- Gives a walking robot's foot its grip on smooth, dry indoor floors.
- The foot's tip is a V with a round nose: radius 8 mm over 80° of arc, running into straight flanks that rise at 40° to the floor. It is 11.1 mm wide, and solid behind the flanks for 20 mm from the end of the arc.
- Two side plates of the leg end 8 mm above the nose's centre, beginning 20.75 mm out from the middle on each side.
- The leg's length leaves up to 4 mm for the tread under the nose.
- The foot carries 14 N standing and 30 N on landing, and the leg may lean, so the flanks touch the floor too.
- 25 a year; worn ones are replaced.

The leg meets the floor at changing angles, so the tread has to follow the nose and both flanks. A moulded boot would need a mould for 25 pieces a year. A plain strip does the same job: cut from 3 mm rubber sheet, laid round the tip and glued.

Bending it round the 8 mm nose stretches the outside by 1.5 / 9.5 = 16%, which rubber takes easily, so the strip does not pull off its glue. The 3 mm thickness uses most of the room under the nose and leaves rubber to wear.

The strip is 11.1 mm wide, the full width of the tip, so no hard edge reaches the floor first when the leg leans. Each flank runs 21 mm from the end of the arc, just past the solid backing. It stops 0.6 mm below the side plates, which therefore cannot peel its end.

The part in build123d (millimetres):

```python
"""Foot tread."""

from build123d import *

FOOT_T = 6.35
CHEEK_T = 2.38
TREAD_T, TREAD_R, TREAD_ANGLE, TREAD_FLANK = 3, 8, 40, 21
TREAD_W = FOOT_T + 2 * CHEEK_T


def toe_band(radius, width, flank):
    """A V that follows the foot's tip, whose centre is the origin."""
    with BuildSketch() as band:
        with BuildLine():
            tip = CenterArc((0, 0), radius, -90 - TREAD_ANGLE, 2 * TREAD_ANGLE)
            PolarLine(tip @ 0, flank, 180 - TREAD_ANGLE)
            PolarLine(tip @ 1, flank, TREAD_ANGLE)
        trace(line_width=width)
    return band.sketch


with BuildPart() as tread:
    extrude(toe_band(TREAD_R + TREAD_T / 2, TREAD_T, TREAD_FLANK), amount=TREAD_W / 2, both=True)

result = tread.part
```
